A 20 mm polyethylene table top, 2 m wide, rests on an aluminium beam and must be kept from sliding; it is fixed only near its middle so that it can grow. Design the piece that ties it to the beam's side, four a year, two on each side of the beam. The datum is the edge where the beam's vertical face meets the underside of the top. The beam has a slot for M5 nuts 22.5 mm below the datum, and the top has pilot holes for 3.5 mm tapping screws 22.5 mm out from it. A robot head that catches in the top can push it along the beam with 250 N or across it with 55 N, shared by the four. The room is dry.

Both fixings lie 22.5 mm from the same corner, so an angle with equal legs does the job and cannot be fitted the wrong way round. It is laser-cut from 3.04 mm steel, bent once and zinc plated, which needs no tooling for four pieces.

Along the beam, a quarter of the push is 63 N. Acting 22.5 mm above the slot screw, it tries to turn the angle on it with 1.4 N m, which the friction of a tightened M5 screw holds. Across the beam, 14 N bends the upright leg with 0.3 N m; at the hole the 40 mm wide leg has 53 mm³ of section modulus, so the stress is 6 MPa. The legs are 41.5 mm long, which leaves 19 mm beyond the middle of each hole.

Both holes are 5.5 mm. On the tapping screw that leaves 2 mm of play, which takes up errors between beam and top. Its head is 6.7 mm across and bears on a narrow ring, enough for a screw that only locates.

CAD program (build123d, mm):

```python
"""Table angle. The datum edge is the y axis; x runs down the beam's face, and z out from it under the top."""

from build123d import *

CLEAR = {3: 3.4, 4: 4.5, 5: 5.5, 6: 6.6, 8: 9, 12: 13.5}  # ISO 273 medium
PROFILE = 45
HALF = PROFILE / 2
THICK = 3.04
ANGLE_W = 40
ANGLE_END = 19
X, Y, Z = Vector(1, 0, 0), Vector(0, 1, 0), Vector(0, 0, 1)
ON_BASE = (Align.CENTER, Align.CENTER, Align.MIN)


def on(point, z=Z, x=None):
    """The place at a point whose z, and x if given, lie along these ways."""
    z = Vector(z).normalized()
    if x is None:
        x = X if abs(z.X) < 1e-6 else Y if abs(z.Y) < 1e-6 else Z.cross(z)
    return Location(Plane(origin=point, x_dir=x, z_dir=z))


def bore(d, depth, points, way):
    """Holes that start at the points and run along a way."""
    with Locations(*[on(point, way) for point in points]):
        Cylinder(d / 2, depth, align=ON_BASE, mode=Mode.SUBTRACT)


def outline(points, mode=Mode.ADD):
    points = [tuple(point)[:2] for point in points]
    turn = sum(a[0] * b[1] - a[1] * b[0] for a, b in zip(points, points[1:] + points[:1]))
    Polygon(*(points if turn > 0 else points[::-1]), align=None, mode=mode)


def beside(path, distance):
    """The line that runs left of a path of straight pieces."""
    ways = [(Vector(b) - Vector(a)).normalized() for a, b in zip(path, path[1:])]
    lefts = [Z.cross(way) for way in ways]
    return [Vector(point) + (a + b) * (distance / (1 + a.dot(b))) for point, a, b in zip(path, lefts[:1] + lefts, lefts + lefts[-1:])]


def bent_section(path, thickness, radius, plane):
    """Sheet that lies left of a path, with this inner radius at each bend."""
    other = beside(path, thickness)
    with BuildSketch(plane) as section:
        outline([*path, *other[::-1]])
        for k in range(1, len(path) - 1):
            left = (Vector(path[k]) - Vector(path[k - 1])).cross(Vector(path[k + 1]) - Vector(path[k])).Z > 0
            for corner, inner in ((other[k], left), (Vector(path[k]), not left)):
                fillet(section.vertices().sort_by_distance(corner)[0], radius if inner else radius + thickness)
    return section.sketch


hole = HALF

leg = hole + ANGLE_END
with BuildPart() as angle:
    extrude(bent_section([(0, leg), (0, 0), (leg, 0)], THICK, THICK, Plane.XZ), amount=ANGLE_W / 2, both=True)
    bore(CLEAR[5], THICK, [(hole, 0, 0)], Z)
    bore(CLEAR[5], THICK, [(0, 0, hole)], X)

result = angle.part
```
